Two links guide the rear of a gripper's head while it tilts from flat to upright. Each joins a frame pin to an axle on the head, and also serves as the tilt's last stop.

- Pivot distance: 387.35 mm.
- Bushes at both ends: 26 mm outside, 17 mm long, pressed in. An 8 mm thick ring, 40 mm wide, backs each eye on the inner side.
- Pull: 2.4 kN at rest with the head flat, 5.2 kN at the drive's limit. It acts up to 1 mm inward of the link's inner face.
- An arm's eye of 20 mm radius moves in the same plane. The link's edge must meet it when the eye's centre is 30.5 mm from the line between the pivots, about 182 mm from the frame pin. The contact force is 0.9 kN, and the head's axle then pushes the link endwise with 2.9 kN, at the same offset as the pull.
- Dry, dusty; 24 a year.

The stop decides the width: 30.5 mm less the eye's 20 mm leaves 10.5 mm from the centre line to the edge, so the bar is 21 mm wide.

In 8 mm S355 that is strong enough. At 5.2 kN the direct pull gives 31 MPa, and its offset of 5 mm from the plate's middle adds 26 N m, or 116 MPa. On the stop, 0.9 kN bends the link edgewise with 87 N m, or 148 MPa. The push of 2.9 kN that comes with it adds 17 MPa directly and, as its offset grows while the bar bows, about 90 MPa in bending. That makes some 255 MPa in all, still below the steel's 355 MPa. A centred push would buckle the bar only at about 12 kN.

The eyes have a 20 mm radius to match their rings, and run into the bar with 16 mm fillets. The outline is laser-cut. The 26 mm seats are reamed after the rings are welded on, so that plate and ring share one true bore for the press fit.

The model, in build123d:

```python
"""Link."""

from math import dist
from build123d import *

LEAD_IN = 0.5
PLATE = 8
REAR_AXLE = (-32, 51)
LINK_PIVOT = (347, 131)
LINK_LONG = dist(REAR_AXLE, LINK_PIVOT)
EYE_R = 20
LINK_WIDE = 21
BUSH_D = 26
UP = (0, 0, 1)
ON, UNDER = (Align.CENTER, Align.CENTER, Align.MIN), (Align.CENTER, Align.CENTER, Align.MAX)
CUT = Mode.SUBTRACT


def at(point, up=UP, along=None):
    """A place whose z points along up."""
    return Location(Plane(origin=point, z_dir=up, x_dir=along))


def drill(points, d, deep, up=UP, tip=False):
    """Holes in the piece being built, from points on a face that looks along up."""
    with Locations(*[at(p, up) for p in points]):
        Cylinder(d / 2, deep, align=UNDER, mode=CUT)
        if tip:
            with Locations((0, 0, -deep)):
                Cone(0, d / 2, 0.3 * d, align=UNDER, mode=CUT)


def seat(points, d, deep, up=UP, through=True):
    """Reamed or bored holes, with a lead-in at each mouth."""
    drill(points, d, deep, up)
    with Locations(*[at(p, up) for p in points]):
        Cone(d / 2, d / 2 + LEAD_IN, LEAD_IN, align=UNDER, mode=CUT)
        if through:
            with Locations((0, 0, -deep)):
                Cone(d / 2 + LEAD_IN, d / 2, LEAD_IN, align=ON, mode=CUT)


with BuildPart() as part:
    with BuildSketch() as plan:
        with Locations((0, 0), (LINK_LONG, 0)):
            Circle(EYE_R)
        Rectangle(LINK_LONG, LINK_WIDE, align=(Align.MIN, Align.CENTER))
        fillet([v for v in plan.vertices() if abs(abs(v.Y) - LINK_WIDE / 2) < 0.01], 16)
    extrude(amount=PLATE)
    seat([(0, 0, PLATE), (LINK_LONG, 0, PLATE)], BUSH_D, PLATE)

result = part.part
```
